Five identical blocks stand across the channel-shaped axle beams of a camera dolly. Three hold a shaft bearing and two hold a fixed stub axle.

Measured from the axle line:

- The channel is 33.5 mm wide inside. Its web lies 16.75 mm above the line, with inner corners of 0.5 mm radius.
- 6-32 screws, 7.94 mm long, come through the 2.3 mm side walls, 13.47 mm above and below the line.
- Bearing: 12.7 mm outside, 4.76 mm wide including a 1.14 mm flange that stays outside; it must not creep in its seat.
- Stub: a 12.66 mm spigot 6 mm long, drawn in by a screw and washer from behind, so the block must be a little thicker than that.
- Load: 340 N across the bearing beside the drive's bevel gear, 121 N across the other two, or 2.1 N·m from a stub.
- 1,000 a year.

One bore has to serve both uses. At 12.69 mm it presses lightly on the 12.7 mm bearing and leaves the stub's spigot 0.03 mm of play. A lead-in on one face starts the bearing straight.

I mill the block from 6061, 6.35 mm thick. That is 0.35 mm more than the spigot's length, so the washer pulls the stub's shoulder tight.

The outline is 33.3 × 33 mm, which slides into the channel with 0.1 mm a side and 0.25 mm under the web. Corner chamfers of 1 mm clear the channel's inner radius.

Four 6-32 holes are tapped 7.2 mm deep in the edges, and the screws engage about 5.5 mm. The stub's 2.1 N·m puts only 2,100/27/2 = 39 N across each screw. The gear's bearing loads them more: if two screws take its 340 N alone, that is 170 N each, still little for a steel 6-32.

The part in FreeCAD (millimetres):

```python
"""Pillow block."""

import math

import FreeCAD as App
import Part
from FreeCAD import Vector

UNC6 = (3.5, 25.4 / 32)  # 6-32
EDGE = 0.3  # lead-in chamfer
CHANNEL = 38.1
WALL = 2.3
PITCH = 19.05
INSIDE = CHANNEL - 2 * WALL
QUAD = PITCH * math.cos(math.pi / 4)  # from the axle line to the side screws
BLOCK_W, BLOCK_H, BLOCK_T, BLOCK_CORNER, BLOCK_TAP = INSIDE - 0.2, INSIDE - 0.5, 6.35, 1, 7.2
R188 = (6.35, 12.7, 4.76, 13.9, 1.14, 0.4)
PRESS = 0.01
BEARING_SEAT = R188[1] - PRESS
SIDES = (-1, 1)


def drill(part, origin, normal, d, depth):
    """A hole down from the origin, against the normal."""
    return part.cut(Part.makeCylinder(d / 2, depth, origin, -normal))


def tap(part, origin, normal, thread, depth):
    """A blind tapped hole; its drill goes two pitches deeper."""
    part = drill(part, origin, normal, thread[0], depth)
    return drill(part, origin, normal, tap_drill(thread), depth + 2 * thread[1])


def tap_drill(thread):
    return round((thread[0] - thread[1]) * 20) / 20


def lead_in(part, top, d):
    """A chamfer at the mouth of a bore."""
    return part.cut(Part.makeCone(d / 2, d / 2 + EDGE, EDGE, Vector(0, 0, top - EDGE)))


def make_pillow_block():
    """Holds a flanged bearing or a stub axle across the channel. The axle line is the z axis; x runs across the channel and y up to its web."""
    part = Part.makeBox(BLOCK_W, BLOCK_H, BLOCK_T, Vector(-BLOCK_W / 2, -BLOCK_H / 2, -BLOCK_T / 2))
    corners = [e for e in part.Edges if abs(e.CenterOfMass.z) < 1e-6]
    part = part.makeChamfer(BLOCK_CORNER, corners)
    part = drill(part, Vector(0, 0, BLOCK_T), Vector(0, 0, 1), BEARING_SEAT, 2 * BLOCK_T)
    part = lead_in(part, BLOCK_T / 2, BEARING_SEAT)
    for i in SIDES:
        for j in SIDES:
            part = tap(part, Vector(i * BLOCK_W / 2, j * QUAD, 0), Vector(i, 0, 0), UNC6, BLOCK_TAP)
    return part


result = make_pillow_block()
Part.show(result)
```
